Small doors on an analyzer's front turn on a pivot at each end, held out from a steel tower face. Design that support. 1800 a year, six per machine.

Datum: front of the tower face y = 0; z = 0 is about 1 mm short of the door's rim, with the door on the +z side.

- Pivot axis at x = 0, 38 mm in front of the face.
- Four of the six carry an M3 pivot screw, put in from the side away from the door. The other two hold the 4 mm end spigot of a rod on the same axis.
- The face is 2 mm sheet with 3.4 mm holes at x = 0, z 10 and 20; nuts can be reached from behind.
- The shut door's back edge is 6 mm in front of the face. On one of the doors, its hinge-side corner lies 16 mm to the side of the pivot axis and swings past the leg.
- The same part must serve upper and lower ends.
- Load: someone leans on the far edge of an open door, which puts 30 N along the pivot axis and 24 N across it.
- Visible; wiped with disinfectant.

A bent angle is enough: one leg on the face, one arm out to the pivot. It is laser-cut from 2 mm sheet, 12 mm wide, and powder-coated.

The load sets the steel. 30 N on a 37 mm lever is 1110 N mm; the 12 x 2 section has a modulus of 8 mm³, so the leg sees 139 MPa just past the bend, and about 175 with the twist from the 24 N. Soft DC01 could yield near that. S355 has twice as much.

The leg runs up behind the door, where 2 mm of steel fits in the 6 mm gap while the door is shut. As the door swings, a square corner has too little room: 16 mm beside the axis and 32 mm behind it, it sweeps a radius of 35.8 mm, to 2.2 mm from the face. That leaves 0.2 mm, which the coating and the play on the pivot screw use up, so the door can rub. The door's designer is therefore asked for a 2 x 2 mm chamfer on that corner, which opens the gap to 1.1 mm. The door must have it before these parts are made. The chamfer must run on round the corner's ends and 10 mm along the back edges of the upper and lower rims: there the bend's inside radius of 2 mm stands nearly 1 mm further out than the leg. A square corner would strike it, and with only the upright edge chamfered, the gap there would be about 0.1 mm.

The leg's two 3 mm holes take clinched studs, so nothing shows in front and the nuts go on from behind.

The arm's hole is 4.2 mm. That suits a clinched M3 nut for a pivot screw, and also lets the 4 mm rod spigot in directly, so one part does both jobs. The bare hole is plugged for coating: 0.06 to 0.1 mm of powder on its wall would close it to between 4.08 and 4.0 mm. It is symmetrical about x = 0 and can be turned over for the other end. The arm's front corners are rounded to 4 mm, because hands pass there.

The part in build123d (millimetres):

```python
"""Door pivot."""

from build123d import *

BACK = (0, 1, 0)
DOWN = (0, 0, -1)
CUT = Mode.SUBTRACT
CLINCH = {4: (7.9, 2, 5.4), 3: (6.3, 1.5, 4.2)}  # self-clinching nuts: body, its height, hole


def seats(way, *points):
    """Places for screws, pins and holes whose heads look along way."""
    return [Location(Plane(point, z_dir=way)) for point in points]


SHEET = 2
PIVOT_REACH = 38
PIVOT_HOLES, PIVOT_NUT = seats(BACK, (0, SHEET, 10), (0, SHEET, 20)), seats(DOWN, (0, -PIVOT_REACH, -SHEET))


def drill(places, d, depth, start=0):
    """Holes along the shanks of screws at these places, from start to depth under their heads."""
    with Locations(*[place * Pos(0, 0, -start) for place in places]):
        Cylinder(d / 2, depth - start, align=(Align.CENTER, Align.CENTER, Align.MAX), mode=CUT)


def across(axis, at):
    """The sketch plane square to an axis: its points are (y, z), (x, z) or (x, y)."""
    return {"x": Plane.YZ.offset(at), "y": Plane.XZ.offset(-at), "z": Plane.XY.offset(at)}[axis]


def outline(points, radius=0):
    """A polygon; a third number on a point is that corner's own radius."""
    flat = [p[:2] for p in points]
    turn = sum(a[0] * b[1] - a[1] * b[0] for a, b in zip(flat, flat[1:] + flat[:1]))
    with BuildSketch(mode=Mode.PRIVATE) as shape:
        Polygon(*(flat if turn > 0 else flat[::-1]), align=None)
        for point in points:
            if r := point[2] if len(point) > 2 else radius:
                fillet(shape.vertices().sort_by_distance((*point[:2], 0))[0], r)
    return shape.sketch


def prism(axis, points, start, end, radius=0, draft=0, mode=Mode.ADD):
    """An outline, extruded along an axis; with draft it narrows from start to end."""
    extrude(across(axis, start) * outline(points, radius), end - start if axis != "y" else start - end, taper=draft, mode=mode)


def bent(axis, line, start, end, thick=SHEET):
    """Sheet along a mid-line, bent at its corners to an inside radius of one thickness."""
    line = [Vector(*p) for p in line]
    ways = [(b - a).normalized() for a, b in zip(line, line[1:])]
    sides = []
    for side in (1, -1):
        edge = []
        for point, a, b in zip(line, [None] + ways, ways + [None]):
            mitre = 1 if a is None or b is None else 1 + a.dot(b)
            moved = point + sum((Vector(-w.Y, w.X) for w in (a, b) if w is not None), Vector()) * (side * thick / 2 / mitre)
            radius = 0 if a is None or b is None else thick * (1 if a.cross(b).Z * side > 0 else 2)
            edge.append((moved.X, moved.Y, radius))
        sides += edge[::side]
    prism(axis, sides, start, end)


with BuildPart() as pivot:
    bent("x", [(-SHEET / 2, 25), (-SHEET / 2, -SHEET / 2), (-PIVOT_REACH - 6, -SHEET / 2)], -6, 6)
    fillet(pivot.edges().filter_by(Axis.Z).group_by(Axis.Y)[0], 4)
    drill(PIVOT_HOLES, 3, 2 * SHEET)  # for clinched studs
    drill(PIVOT_NUT, CLINCH[3][2], SHEET)

result = pivot.part
```
